This is the fixed foot of a robot arm, which turns on it about a vertical axis. All cables enter here.

Datum: centre of the underside; z up, y to the back.

- Stand: four M12 threads at (±98, ±98); Ø8 pins at (±98, −72), one of them a diamond pin.
- Torque sensor, from above: rim Ø133.84, seated at z = 83.5, with eight M8 threads facing down on Ø120 and, on the same circle, a Ø4 dowel at (−33.3, 49.9) that stands out 5 mm. The harness comes down the axis and needs Ø90.
- Round cover, Ø200, seated at z = 90; four M4 screws 93 mm from the axis.
- Connector panel, 162 × 70 mm, on the plane y = 122, centred at z = 39. Its sockets fill 132 × 42 mm and reach 28 mm in.
- An M8 earth point; a view of the harness without lifting the arm.
- Inside, under the sensor's seat: a backup board on two M3 posts at (±28, 71), and an M4 earth screw at (60, 0).
- Two side covers, 44 mm high and 60 mm wide, centred at z = 44, each with four M3 screws at 34 × 50 mm.
- Loads: 845 N·m tilting, 845 N·m about the axis; they are the peaks of two like drives.
- Dry hall; 1,000 a year.

A square bolt pattern has to run into a round seat, with a cable room inside and a connector box behind. That is a cored shape, so I cast it in A356 in sand and mill the seats.

The skin goes from a 228 mm square foot to Ø200 at the top, with walls of about 8 mm at the flat sides. The sensor drops into a Ø134 bore and sits on a flange that is 12 mm thick under the screw heads. Its screws come from below, through the open underside, and a Ø96 hole passes the harness.

Tilting over a corner pulls on one stand screw with 845 / 0.277 m = 3,050 N. The foot is 13 mm thick, spot-faced to 10 mm under the washers, and scooped out above each screw for the tool.

A 140 × 48 mm window behind the panel clears the sockets. A Ø32 port on each side gives the view of the harness. The earth thread is in the top of the connector box. An M8 cable lug is about 16 mm wide with a barrel behind it, so a plain Ø15 spot face would be 1 mm too narrow for it to lie flat, and closed where the barrel goes. The lug's seat is therefore a milled slot, 20 mm wide and 2 mm deep, that runs out through the box's back edge. It is masked when the base is painted, so that the lug lies on bare metal.

CAD program (build123d, mm):

```python
"""Base."""

import math
from collections import namedtuple
from dataclasses import dataclass, replace
from functools import cache
from build123d import *

Bolts = namedtuple("Bolts", "circle count m first")  # screw circle, number, thread, angle of the first
Holes = namedtuple("Holes", "kind spots top d depth fine", defaults=[0])  # drill, tap, ream, flat (counterbore) or sink; fine: a fine pitch
Step = namedtuple("Step", "d start floor cored chamfered", defaults=[True])  # a milled bore, and the diameter that the core leaves open
Mark = namedtuple("Mark", "angle r length cutter", defaults=[2.5])  # a home mark: a groove in a rim, with its floor at r
Seat = namedtuple("Seat", "at top reach steps holes marks", defaults=[()])  # a machined face: z of "at" points out of it
Pear = namedtuple("Pear", "r centre lobe_r lobe")  # the outline round two circles
Cap = namedtuple("Cap", "at r height screws first inset hole lean corner", defaults=[0, 0])  # lean: how far the top lies off the middle; corner: the wells' fillets
DOWN, LEFT, FLIP = Rot(180, 0, 0), Rot(0, -90, 0), Rot(180, 0, 0)
PITCH = {3: 0.5, 4: 0.7, 5: 0.8, 6: 1, 8: 1.25, 10: 1.5, 12: 1.75, 16: 2}
CLEAR = {3: 3.4, 4: 4.5, 5: 5.5, 6: 6.6, 8: 9, 10: 11, 12: 14}
COUNTERBORE = {3: 6, 4: 8, 6: 11, 8: 15, 12: 26}
DOWEL_SLIP = 4.02
LEAD_IN = 0.5
SHOULDER_H = 275
UPPER_ARM_L = 700
FOREARM_L = 500
WRIST_OFFSET = 162


@dataclass(frozen=True)
class Drive:
    size: int
    ratio: int
    watts: int
    torque: tuple  # of the motor, rated and peak, N m
    amps: float
    holding: float  # of the brake, N m
    flange_d: float
    flange_t: float
    nose_d: float
    gear_l: float
    race_w: float
    output_d: float  # the pitch circle of the crossed rollers
    collar: float  # how far the unit keeps the diameter of its flange
    pilot_d: float
    mount: Bolts
    adapter_d: float
    adapter_t: float
    stator_d: float
    stator_l: float
    rotor_d: float
    shaft_d: float
    shaft_bore: float
    flat: float
    tube_d: float
    brake_d: float
    brake_l: float
    yoke_circle: float
    sensor_d: float
    spigot_d: float
    hub_t: float
    ring_t: float
    land_r: float  # of the hub's face on the gear; it ends inside the beams' roots
    window_r: float
    boss: tuple  # the inner side of a window: how far out its centre lies, and its radius
    root_r: float
    beam_w: float
    hub: Bolts
    hub_grip: float
    link: Bolts
    screw_l: float
    link_t: float
    link_bore: float
    skirt_d: float
    bulkhead_t: float
    grams: tuple  # gear unit, motor, brake, encoder, one bearing
    waves: int = 4  # of the washer that preloads the bearings
    wide: bool = False  # the crossed rollers fill the flange's diameter, and the unit is screwed on from behind

    unit = property(lambda d: f"{d.size} wide" if d.wide else d.size)
    pitch_d = property(lambda d: d.size * 2.54)
    can_d = property(lambda d: d.stator_d + 2 * CAN_WALL)
    bearing_d = property(lambda d: d.shaft_d + 12)
    seal_d = property(lambda d: d.shaft_d + 7)
    tube_seal_d = property(lambda d: d.stub_d + 6)
    retainer_d = property(lambda d: d.bearing_d + 18)
    encoder_d = property(lambda d: d.shaft_d + 14)
    abutment_d = property(lambda d: d.bearing_d - 3.6)
    stub_d = property(lambda d: d.shaft_d - 1)
    oring_d = property(lambda d: d.pilot_d + 5)
    stator_end = property(lambda d: STATOR_Z - d.stator_l)
    can_end = property(lambda d: d.stator_end - 3)
    spring_floor = property(lambda d: d.can_end + SPIGOT_H - BEARING_W)
    rear_bearing = property(lambda d: d.spring_floor + SPRING_H)
    shield_end = property(lambda d: d.spring_floor - 1.5)
    brake_end = property(lambda d: d.shield_end - d.brake_l)
    encoder_end = property(lambda d: d.brake_end - ENCODER_L)
    shaft_end = property(lambda d: d.encoder_end - 0.5)
    yoke_face = property(lambda d: d.encoder_end - YOKE_GAP)
    yoke_end = property(lambda d: d.yoke_face - YOKE_T)
    tube_l = property(lambda d: d.gear_l + d.hub_t - TUBE_LIP - d.yoke_end - BUSH_LIP - 0.3)
    recess_d = property(lambda d: 2 * d.window_r + 1)
    flank = property(lambda d: touching(d, d.root_r)[0][0])  # where the straight flank of a beam begins
    dowel = property(lambda d: polar(d.mount.circle / 2, 180 + d.mount.first - 180 / d.mount.count))
    shield = property(lambda d: Bolts(d.stator_d + CAN_WALL, 4, 3, 45))
    brake = property(lambda d: Bolts(d.brake_d - 8, 3, 3, 0))
    retainer = property(lambda d: Bolts(d.bearing_d + 9, 3, 3, 0))
    ears = property(lambda d: Bolts(d.encoder_d + 7, 2, 3, 25))
    yoke = property(lambda d: Bolts(d.yoke_circle, 2, 3, 90))


SPIGOT_H = 2
BEARING_W = 7
STATOR_Z = -15.5
CAN_WALL = 6
ENCODER_L = 6
TUBE_LIP = 2.5
BEAMS = 8
SPRING_H = 1.5
YOKE_GAP = 1.5
YOKE_T = 4.5
BUSH_LIP = 1.5
LINK_DOWEL = 11.25
LARGE = Drive(size=40, ratio=160, watts=750, torque=(2.6, 6.6), amps=4.6, holding=4,
              flange_d=148, flange_t=16, nose_d=125.5, gear_l=64, race_w=20, output_d=114, collar=58, pilot_d=112, mount=Bolts(136, 12, 6, 15),
              adapter_d=160, adapter_t=9.5, stator_d=104, stator_l=27, rotor_d=66, shaft_d=35, shaft_bore=30, flat=1, tube_d=28,
              brake_d=84, brake_l=13, yoke_circle=57,
              sensor_d=134, spigot_d=40, hub_t=16, ring_t=18, land_r=36.5, window_r=53, boss=(32, 10), root_r=3, beam_w=5,
              hub=Bolts(64, 8, 10, 22.5), hub_grip=10, link=Bolts(120, 8, 8, 22.5), screw_l=25, link_t=12, link_bore=96, skirt_d=151,
              bulkhead_t=13, grams=(4400, 1150, 420, 45, 30))
MEDIUM = Drive(size=32, ratio=160, watts=400, torque=(1.27, 3.8), amps=2.6, holding=2,
               flange_d=124, flange_t=14, nose_d=102, gear_l=54, race_w=17, output_d=80, collar=14, pilot_d=90, mount=Bolts(113, 12, 5, 15),
               adapter_d=124, adapter_t=8, stator_d=82, stator_l=25, rotor_d=52, shaft_d=30, shaft_bore=24, flat=1, tube_d=22,
               brake_d=72, brake_l=12, yoke_circle=57,
               sensor_d=108, spigot_d=32, hub_t=12, ring_t=15, land_r=30, window_r=43, boss=(27, 8.3), root_r=2, beam_w=4,
               hub=Bolts(54, 8, 8, 22.5), hub_grip=8, link=Bolts(96, 8, 6, 22.5), screw_l=20, link_t=10, link_bore=76, skirt_d=127,
               bulkhead_t=11, grams=(2000, 650, 290, 45, 25))
SMALL = Drive(size=20, ratio=120, watts=100, torque=(0.38, 1.1), amps=1.0, holding=0.5,
              flange_d=90, flange_t=10, nose_d=71.5, gear_l=40, race_w=14, output_d=62, collar=36, pilot_d=58, mount=Bolts(80, 8, 4, 0),
              adapter_d=90, adapter_t=7, stator_d=54, stator_l=18, rotor_d=32, shaft_d=20, shaft_bore=16, flat=0.6, tube_d=15,
              brake_d=54, brake_l=11, yoke_circle=46,
              sensor_d=90, spigot_d=22, hub_t=8.5, ring_t=11, land_r=21, window_r=33.5, boss=(0, 22.5), root_r=2, beam_w=4,
              hub=Bolts(32, 6, 6, 30), hub_grip=6, link=Bolts(80, 8, 4, 22.5), screw_l=16, link_t=7, link_bore=68, skirt_d=98,
              bulkhead_t=10, grams=(920, 190, 140, 25, 18), waves=3)
WIDE = replace(SMALL, output_d=74, wide=True)  # for the R axis, whose bearing carries forearm, wrist and payload


@dataclass(frozen=True)
class Axle:
    """One joint. Distances run along its axis, from where the two axes of its housing meet."""
    name: str
    drive: Drive
    housing: str
    link: str
    way: Location  # the axis in the housing
    out: Location  # the same in the link
    face: float  # the housing's machined face
    plate: float  # the lobed plate on that face
    seam: float  # where the link begins
    speed: float
    clock: float = 0  # how the sensor is turned in the link: its y points the way that the harness goes on
    post: float = 0  # how high the link's cable bridge stands over the board

    zero = property(lambda j: j.face + j.plate + j.drive.adapter_t)
    ring = property(lambda j: j.zero + j.drive.gear_l + j.drive.ring_t)  # the sensor's face, on which the link sits
    back = property(lambda j: j.ring + j.drive.link_t + SPOT_DEPTH + (2.5 if j is J4 else 0))


PLATE_T = 10
PLATE_BOSS = 8
SPOT_DEPTH = 1.5
PILOT_DEPTH = 3
J1 = Axle("S", LARGE, "shoulder", "base", DOWN, Pos(0, 0, SHOULDER_H) * DOWN, 100, 0, 110.5, 130, -135, 30)
J2 = Axle("L", LARGE, "shoulder", "upper arm", LEFT, LEFT, 100, 0, 110.5, 130, -90, 30)
J3 = Axle("U", MEDIUM, "elbow", "upper arm", LEFT, Pos(0, 0, UPPER_ARM_L) * LEFT, 93, PLATE_T, 104, 180, 90, 30)
J4 = Axle("R", WIDE, "elbow", "forearm", DOWN, DOWN * Rot(0, 0, 22.5), 98, PLATE_T, 109, 180)
J5 = Axle("B", SMALL, "wrist", "forearm", LEFT, Pos(WRIST_OFFSET, 0, -FOREARM_L) * LEFT, 86, PLATE_T + PLATE_BOSS, 97, 250, -90, 25)
LINK_EARTH = {J1: 0, J2: 180, J5: 180}  # where base and arms are earthed, between two of their screws
STOCK = 2
OVERRUN = 8
PRINT_L = 35
SHOULDER_BARREL = Pear(80, (0, 0), 0, (1, 0))
FOREARM_ROOT_R = 55
FOREARM_HUB_R = 55.5
MARK_DEPTH, MARK_L, U_HUB_R = 0.7, 6, 67
BASE_MARK, COVER_MARK = Mark(-78, 98.5, 11, 5), Mark(90, SHOULDER_BARREL.r - MARK_DEPTH, MARK_L)
LINK_MARKS = {J2: (COVER_MARK, COVER_MARK._replace(angle=-90)), J3: (Mark(90, U_HUB_R - MARK_DEPTH, MARK_L),), J5: (Mark(90, FOREARM_HUB_R - 0.5, MARK_L),),
              J4: (Mark(SMALL.link.first, FOREARM_ROOT_R - 1.2, MARK_L),)}
DRAFT = 1.5
FOOT_W, FOOT_R, FOOT_T, FOOT_PITCH, BASE_CORNER, BASE_D, BASE_H, SCOOP_R = 228, 16, 13, 196, 50, 200, 90, 20
FOOT_SEAT = 10  # under the washers
BASE_ROOM = ((212, 92), (190, 90))  # width and corner radius at the floor and under the flange
BASE_PINS, BASE_PIN_D = ((98, -72), (-98, -72)), 8
SIDE_COVERS = tuple(Rot(0, 0, angle) * Pos(108, 0, 44) * Rot(0, 82, 0) for angle in (0, 180))
SIDE_COVER, SIDE_SCREWS = (44, 60, 1.5), tuple((x, y) for x in (-17, 17) for y in (-25, 25))
SIDE_PORT = 32  # under each cover, for a look at the S axis's harness
COVER = Cap(Pos(0, 0, BASE_H), BASE_D / 2, SHOULDER_H - J1.seam - BASE_H, 4, 0, 7, 0)
BOX_W, BOX_H, BOX_Y, WINDOW = 164, 78, 122, (140, 48)  # the connector box at the back
PANEL_AT = Pos(0, BOX_Y, 39) * Rot(90, 180, 0)
PANEL_SCREWS = tuple((x, y) for x in (-73, 0, 73) for y in (-29.5, 29.5))
MAIN_X = -33
MAIN_PITCH = (83, 32)
EARTH_BOLT = (-55, 108)
EARTH_SLOT_W = 20  # for a cable lug about 16 wide; masked when the base is painted
EARTH_SPOT_D = 13
BACKUP_Y = -71
BACKUP_PITCH = 56


def polar(r, angle):
    return r * math.cos(math.radians(angle)), r * math.sin(math.radians(angle))


def ring(bolts, turn=0):
    return tuple(polar(bolts.circle / 2, bolts.first + turn + 360 * k / bolts.count) for k in range(bolts.count))


def square(pitch):
    return tuple((x * pitch / 2, y * pitch / 2) for x, y in ((1, 1), (-1, 1), (-1, -1), (1, -1)))


def pair(pitch):
    return (pitch / 2, 0), (-pitch / 2, 0)


def eased(*points):
    """A closed outline. A third number breaks that corner: a chamfer, or a round if negative.
    In what is returned, a third number is the radius of the arc that arrives there (positive: clockwise)."""
    out = []
    for before, here, after in zip(points[-1:] + points[:-1], points, points[1:] + points[:1]):
        if len(here) == 2:
            out.append(here)
            continue
        corner = Vector(here[:2])
        back, on = (Vector(before[:2]) - corner).normalized(), (Vector(after[:2]) - corner).normalized()
        leg = here[2] if here[2] > 0 else -here[2] / math.tan(math.radians(back.get_angle(on)) / 2)
        arc = () if here[2] > 0 else (math.copysign(here[2], back.cross(on).Z),)
        out += [tuple(corner + back * leg)[:2], tuple(corner + on * leg)[:2] + arc]
    return out


def sketch(outline, plane=Plane.XZ):
    with BuildSketch(plane, mode=Mode.PRIVATE) as drawn:
        with BuildLine():
            for a, b in zip(outline, [*outline[1:], outline[0]]):
                RadiusArc(a[:2], b[:2], b[2]) if len(b) == 3 else Line(a[:2], b)
        make_face()
    return drawn.sketch


def turned(outline):
    with BuildPart(mode=Mode.PRIVATE) as part:
        revolve(sketch(outline), Axis.Z)
    return part.part


def band(bore, d, z0, z1):
    """The half section of a plain ring."""
    return [(bore / 2, z0), (d / 2, z0), (d / 2, z1), (bore / 2, z1)]


def rounded(w, h, r):
    return eased(*[(x * w / 2, y * h / 2, -r) for x, y in square(2)])


def pilot_drill(holes):
    """The drill that goes ahead of a tap or reamer, and the depth of its full diameter."""
    if holes.kind == "tap":
        pitch = holes.fine or PITCH[holes.d]
        return round(holes.d - pitch + 0.01, 1), holes.depth + 2 * pitch
    return (round(holes.d - 0.2, 1), holes.depth + 1) if holes.kind == "ream" else (holes.d, holes.depth)


def tapped_through(spots, top, m, thickness, fine=0):
    return Holes("tap", spots, top, m, thickness + 2 * (fine or PITCH[m]) + 0.5, fine)


def hole_shapes(sets, at):
    for h in sets:
        d, depth = pilot_drill(h)
        if h.kind == "sink":
            side = [(h.d / 2, 0), (0, -h.d / 2)]
        else:
            side = [(h.d / 2, 0), (h.d / 2, -h.depth), (d / 2, -h.depth), (d / 2, -depth)]
            side.append((0, -depth - (h.kind != "flat") * d / 2 * math.tan(math.radians(20))))
        tool = turned([(0, 0), *dict.fromkeys(side)])
        yield from (at * Pos(x, y, h.top) * tool for x, y in h.spots)


def groove(mark, at, top, draft=0):
    return slot(at * Rot(0, 0, mark.angle) * Pos(mark.r + mark.cutter / 2, 0), mark.cutter / 2, top - mark.length, top + 1, 6, draft)


def machine(seats):
    """Faces, bores and drills the seats of the casting that is being built."""
    bores = []
    for seat in seats:
        if seat.reach:
            add(beyond(seat.at, seat.top, 2 * seat.reach + 8, OVERRUN + 2), mode=Mode.SUBTRACT)
        for s in seat.steps:
            mouth = [(s.d / 2, s.start - LEAD_IN), (s.d / 2 + LEAD_IN + 0.1, s.start + 0.1)] if s.chamfered else [(s.d / 2, s.start + 0.1)]
            bores.append(seat.at * turned([(0, s.floor), (s.d / 2, s.floor), *mouth, (0, s.start + 0.1)]))
        bores += [groove(mark, seat.at, seat.top) for mark in seat.marks]
    add(bores, mode=Mode.SUBTRACT)
    add([hole for seat in seats for hole in hole_shapes(seat.holes, seat.at)], mode=Mode.SUBTRACT)


def beyond(at, z, d=500, length=200):
    return at * turned(band(0, d, z, z + length))


def slot(at, r, z0, z1, length, draft=0):
    """A round-nosed block that runs outward from a screw along the x of "at", and widens upward by its draft."""
    with BuildPart(mode=Mode.PRIVATE) as part:
        ends = [(z, r + (z - z0) * math.tan(math.radians(draft))) for z in (z0, z1)]
        loft([sketch([(0, w), (-w, 0, -w), (0, -w, -w), (length, -w), (length, w)], Plane.XY.offset(z)) for z, w in ends], ruled=True)
    return at * part.part


def cap_screws(cap):
    return [Rot(0, 0, cap.first + 360 * k / cap.screws) * Pos(cap.r - cap.inset, 0) for k in range(cap.screws)]


def cap_holes(cap):
    return Holes("tap", tuple(tuple(at.position)[:2] for at in cap_screws(cap)), 0, 4, 10)


def link_seats(j, reach):
    """Toward the drive: skirt, pilot and holes. From the other side, here the underside: the seats of the screw heads."""
    d, through = j.drive, j.back - j.ring
    skirt = Step(d.skirt_d, -j.seam, -(j.zero + (d.flange_t + 14 if j is J4 else d.collar + d.mount.m + 6)), d.skirt_d - 2 * STOCK)
    pilot = Step(d.sensor_d, PILOT_DEPTH - j.ring, -j.ring, d.link_bore, j is J1)
    screws = tapped_through(ring(d.mount), -j.ring, d.link.m, through) if j is J4 else Holes("drill", ring(d.link), -j.ring, CLEAR[d.link.m], through + 1)
    dowel = Holes("ream", (polar(d.link.circle / 2, -LINK_DOWEL - j.clock),), -j.ring, DOWEL_SLIP, through + 1)
    heads = Holes("flat", ring(d.link), j.back + 2, COUNTERBORE[d.link.m], SPOT_DEPTH + 2)
    inner, outer = [screws, dowel], [heads]
    if j in LINK_EARTH:
        inner.append(tapped_through((polar(d.link.circle / 2, -LINK_EARTH[j]),), -j.ring, 4, through))
        outer.append(heads._replace(spots=(polar(d.link.circle / 2, LINK_EARTH[j]),), d=max(heads.d, EARTH_SPOT_D)))
    return Seat(j.out * FLIP, -j.seam, reach, (skirt, pilot), inner, LINK_MARKS.get(j, ())), Seat(j.out, j.back, 0, (), outer)


@cache
def base_body():
    lean, top, ceiling = math.tan(math.radians(DRAFT)), BASE_H + STOCK, SHOULDER_H - J1.back
    level = Plane.XY.offset
    with BuildPart(mode=Mode.PRIVATE) as skin:
        loft([sketch(rounded(w, w, r), level(z)) for w, r, z in ((FOOT_W - 1, BASE_CORNER, -STOCK), (BASE_D, BASE_D / 2 - 1, top))], ruled=True)
        for x, y in square(FOOT_PITCH):
            extrude(Face(Wire.make_circle(SCOOP_R, Plane((x, y, FOOT_T - 1)))), BASE_H, dir=(-x / 600, -y / 600, 1), mode=Mode.SUBTRACT)
        loft([sketch(rounded(*[FOOT_W - 2 * lean * z] * 2, FOOT_R - lean * z), level(z)) for z in (-STOCK, FOOT_T)], ruled=True)
        loft([Pos(0, BOX_Y - 22) * sketch(rounded(BOX_W + 4 - 2 * lean * z, 52 - 2 * lean * z, 6 - lean * z), level(z)) for z in (-STOCK, BOX_H)], ruled=True)
        x, y = SIDE_COVER[0] / 2 + 1, SIDE_COVER[1] / 2 + 1
        for at in SIDE_COVERS:
            extrude(sketch(eased((-x, -y, -4), (x + 10, -y - 1.5), (x + 10, y + 1.5), (-x, y, -4)), Plane(at)), 6, dir=-Plane(at).z_dir)
    with BuildPart(mode=Mode.PRIVATE) as room:
        loft([sketch(rounded(w, w, r), level(z)) for (w, r), z in zip(BASE_ROOM, (-STOCK, ceiling))], ruled=True)
        fillet(room.edges().group_by(Axis.Z)[-1], 4)
        revolve(sketch(band(0, LARGE.link_bore, ceiling, top)), Axis.Z)
        extrude(sketch(rounded(*WINDOW, 6), Plane(PANEL_AT).offset(PRINT_L)), PRINT_L + 60, dir=(0, -1, 0))
    return skin.part, room.part


def base_seats():
    sensor, heads = link_seats(J1, BASE_D / 2 + 4)
    top, floor = BASE_H - SHOULDER_H, -SHOULDER_H
    above = (Holes("flat", square(FOOT_PITCH), floor + FOOT_T + 1, COUNTERBORE[12], FOOT_T + 1 - FOOT_SEAT),
             Holes("tap", (EARTH_BOLT,), floor + BOX_H - STOCK, 8, 18))
    posts = tuple((x, BACKUP_Y) for x, _ in pair(BACKUP_PITCH))
    below = (Holes("drill", square(FOOT_PITCH), SHOULDER_H, CLEAR[12], FOOT_T + 3), Holes("ream", tuple((x, -y) for x, y in BASE_PINS), SHOULDER_H, BASE_PIN_D + 0.02, 10),
             *heads.holes, heads.holes[0]._replace(spots=posts), Holes("tap", posts, J1.back - SPOT_DEPTH, 3, 7))
    return (Seat(J1.out, SHOULDER_H, 165, (), below),
            sensor._replace(top=top, steps=(sensor.steps[1]._replace(start=top),), holes=(*sensor.holes, cap_holes(COVER)._replace(top=top)), marks=(BASE_MARK,)),
            Seat(sensor.at, top, 0, (), above),
            Seat(PANEL_AT, 0, 100, (), (Holes("tap", PANEL_SCREWS, 0, 4, 8), Holes("drill", MAIN_SCREWS[1:3], 0, 5, 2))),
            *(Seat(at, 0, 0, (Step(SIDE_PORT, 0, -12, 0),), (Holes("tap", SIDE_SCREWS, 0, 3, 6),)) for at in SIDE_COVERS))


def touching(d, r):
    """The centres of two circles of radius r on the flank of the first beam: at the hub's boss, and at the ring."""
    (x, y), side = polar(d.boss[0], 180 / BEAMS), d.beam_w / 2 + r
    return (x + math.sqrt((d.boss[1] + r) ** 2 - (y - side) ** 2), side), (math.sqrt((d.window_r - r) ** 2 - side ** 2), side)


MAIN_SCREWS = tuple((MAIN_X + x * MAIN_PITCH[0] / 2, y * MAIN_PITCH[1] / 2) for x, y in square(2))
body = base_body()
seats = base_seats()

skin, room = body
with BuildPart() as part:
    add(skin)
    add(room, mode=Mode.SUBTRACT)
    # the earth lug's seat, which runs out through the connector box's back edge
    add(slot(Pos(*EARTH_BOLT, BOX_H - STOCK) * Rot(0, 0, 90), EARTH_SLOT_W / 2, 0, STOCK + 1, BOX_Y - EARTH_BOLT[1] + OVERRUN), mode=Mode.SUBTRACT)
    machine(seats)

result = part.part
```
